This plate is the floor of an eight-rotor drone's hub: 300 a year, used outdoors. Datum: hub centre, nose at −y, mm.

Arms lie every 45° from 22.5°. On each line an arm bracket takes 2.9 screws at radius 158.5, 14.5 either side, and 2.9 pegs at radius 148.5, 12.5 either side. A screwdriver passes at radius 158. Leads are tied at radius 122, and at (±16, 122). The hanging arm stops against the plate's end at 168.5.

M3 screws hold twelve pillars (radius 74 on each line; ±79, ±79), a power board (radius 48, every 90° from 22.5°) and two leg units (±88.8 ±12.5, ±9). Four hangers take 2.9 screws at (±74.5 and ±98.5, ±56). The board's socket needs 24 × 30 at (0, −14).

Each arm pulls outward with 215 N. Each leg unit pushes up 160 N and inward 380 N.

Most of the load lies in the plate's own plane, so a flat sheet does the job. I take 2 mm phenolic laminate and rout outline and holes together.

The outline is an octagon, 260 mm over its flats, with a 40 mm wide tongue at each corner running out to the arm's stop. Between arms the material is left away. A tongue is weakest across the bracket's screws and the driver's hole: (40 − 2 × 3.4 − 6) × 2 = 54 mm², so 215 N makes 4 MPa. A leg unit's 380 N spreads over four screws, 95 N each, or 16 MPa on the hole's wall.

Inner corners have a 10 mm radius, so that the pull flows into the octagon without a notch. Screw holes are 3.4 mm, which lets brackets and pillars settle. The bracket's pegs sit in 3 mm holes and do the locating. Spare 3 mm holes take accessories.

The model, in build123d:

```python
"""Lower plate."""

import math
from build123d import *

def sin(degrees):
    return math.sin(math.radians(degrees))


def cos(degrees):
    return math.cos(math.radians(degrees))


def polar(radius, degrees):
    return Vector(radius * cos(degrees), radius * sin(degrees))


def corners(x, y):
    return [(i * x, j * y) for i in (1, -1) for j in (-1, 1)]


CLEAR_M3 = 3.4
PLATE = 2
ARM_COUNT, FIRST_ARM = 8, -67.5
ARM_STEP = -360 / ARM_COUNT
HUB_FLAT = 130
HUB_R = 168.5
TONGUE = 40
PILLAR_R = 74
PILLARS = [polar(PILLAR_R, FIRST_ARM + ARM_STEP * k) for k in range(ARM_COUNT)] + [Vector(at) for at in corners(79, 79)]
SPARE_HOLES = [*corners(85, 85), (-10, -114), (10, -124), *((s * 108, y) for s in (1, -1) for y in (38, 59))]  # for accessories
TIE_R, TIE_HOLES = 122, [(0, -4), (0, 4)]  # for the ties round the arms' and the battery's leads
OUTLET_WINDOW, OUTLET_Y = (24, 30), -14
POWER_HOLES = [polar(48, FIRST_ARM + 90 * k) for k in range(4)]
BRACKET_BOSS = [(-10, -14.5), (-10, 14.5)]
BRACKET_PEGS = [(-20, -12.5), (-20, 12.5)]
LEVER_R = 158
SKID_X = 242
LEG_LONG, LEG_LEAN = 334, 23.5
PIVOT_X = SKID_X - LEG_LONG * sin(LEG_LEAN)
HEAD_X = -20
HEAD_BOLTS = corners(12.5, 9)
RAIL_X = 77.5
HANGER_Y = 56
HANGER_SCREWS = (-3, 21)
PLUG_X = 16
CUT = Mode.SUBTRACT


def holes(places, d):
    with Locations(*places):
        Hole(d / 2)


def slab(size, radius, z, high, at=(0, 0), **how):
    with BuildSketch(Plane((*at, z))) as plan:
        RectangleRounded(size[0], size[1], radius)
    extrude(plan.sketch, high, **how)


def hub_outline():
    with BuildSketch() as shape:
        RegularPolygon(HUB_FLAT, ARM_COUNT, major_radius=False, rotation=FIRST_ARM)
        with PolarLocations(HUB_R, ARM_COUNT, FIRST_ARM):
            Rectangle(HUB_R / 2, TONGUE, align=(Align.MAX, Align.CENTER))
        fillet([v for v in shape.vertices() if Vector(v).length < HUB_R], 10)
        fillet([v for v in shape.vertices() if Vector(v).length > HUB_R], 3)
    return shape.sketch


def round_hub(radius, places):
    """The given places, counted from that radius, at each of the eight arms."""
    return [Vector(radius + x, y).rotate(Axis.Z, FIRST_ARM + ARM_STEP * k) for k in range(ARM_COUNT) for x, y in places]


with BuildPart() as plate:
    extrude(hub_outline(), PLATE)
    slab(OUTLET_WINDOW, 4, 0, PLATE, (0, OUTLET_Y), mode=CUT)
    holes(round_hub(HUB_R, BRACKET_BOSS) + PILLARS + POWER_HOLES, CLEAR_M3)
    holes(round_hub(HUB_R, BRACKET_PEGS) + round_hub(TIE_R, TIE_HOLES) + [(s * PLUG_X + y, TIE_R) for s in (1, -1) for _, y in TIE_HOLES] + SPARE_HOLES, 3)
    holes(round_hub(LEVER_R, [(0, 0)]), 6)  # the driver's way to the lever's screw
    holes([(s * (PIVOT_X + HEAD_X) + x, y) for s in (1, -1) for x, y in HEAD_BOLTS], CLEAR_M3)
    holes([at for x in HANGER_SCREWS for at in corners(RAIL_X + x, HANGER_Y)], CLEAR_M3)

result = plate.part
```
